Needed: two a year, for an outdoor robot whose front axle is a box that rocks under a fixed frame.

- Job: closes the box against spray from above, and carries the parts that limit the rocking.
- Datum: top rear edge of the box, on the centre line; x forward, mm.
- Box: 178 long, outer faces at y ±170, side walls 8 thick. M4 threads in their top edges at x 28 and 151, y ±166.
- Two rubber buffers stand at x 88, y ±140, each with an M6 stud 10 long and a 1.6 washer.
- Two solid posts of 25 diameter stand at x 46, y ±140, with M6 threads in their feet.
- Worst load: 2.6 kN straight down on one post, when one wheel carries the whole axle load.
- Room: chassis 12 behind the box; tyres from y ±197; fixed frame 52 above the box.

The post's load decides the thickness. It stands 22 mm inside the side wall's inner face, so 2.6 kN bends the plate with 2.6 x 22 x 302 / 324 = 53 N·m. A strip about 62 mm wide, net of the screw hole, carries that. At 6 mm the stress is 143 MPa, against about 190 for 5052-H32; at 5 mm it would be 206.

Six millimetres also gives the buffers' M6 studs a full diameter of thread, so they screw straight into the lid. The posts have threads of their own and get 6.6 mm clearance holes, with screws from below.

It is a flat laser-cut blank, 178 x 346 mm, drilled in a jig. It overhangs each side by 3 mm, which lets water drip clear of the joint. Four 4.5 mm holes take the lid's screws.

The part in FreeCAD (millimetres):

```python
"""Axle box lid. x counts from midway between the robot's axles, so the brief's datum is at x 234 here; z 0 is the lid's underside, on the box's top edge."""

import FreeCAD as App
import Part
from FreeCAD import Vector

WHEEL_X = 322
BOX_Y = 170
SIDE_T = 8
AXLE_BOX_REAR = 234
AXLE_BOX_FRONT = 412
AXLE_LID_T = 6
AXLE_LID_X = (262, 385)
STOP_X = 280
RAIL_Y = 140
CLEAR = {2: 2.4, 2.5: 2.9, 3: 3.4, 4: 4.5, 5: 5.5, 6: 6.6, 8: 9, 10: 11}


def on_level(points, z):
    return [Vector(x, y, z) for x, y in points]


def drill(shape, places, d, depth):
    """A plain or tapped hole from each place down its z axis."""
    return shape.cut([Part.makeCylinder(d / 2, depth, place, Vector(0, 0, -1)) for place in places])


AXLE_LID_SCREWS = [(x, side * (BOX_Y - SIDE_T / 2)) for x in AXLE_LID_X for side in (-1, 1)]
BUFFERS, AXLE_STOPS = ([(x, side * RAIL_Y) for side in (-1, 1)] for x in (WHEEL_X, STOP_X))


def make_axle_box_lid():
    lid = Part.makeBox(AXLE_BOX_FRONT - AXLE_BOX_REAR, 2 * (BOX_Y + 3), AXLE_LID_T, Vector(AXLE_BOX_REAR, -BOX_Y - 3, 0))
    lid = lid.makeFillet(4, [e for e in lid.Edges if e.BoundBox.ZLength > AXLE_LID_T / 2])
    lid = drill(lid, on_level(AXLE_LID_SCREWS, AXLE_LID_T), CLEAR[4], AXLE_LID_T)
    lid = drill(lid, on_level(BUFFERS, AXLE_LID_T), 6, AXLE_LID_T)
    lid = drill(lid, on_level(AXLE_STOPS, AXLE_LID_T), CLEAR[6], AXLE_LID_T)
    return lid


result = make_axle_box_lid()
Part.show(result)
```
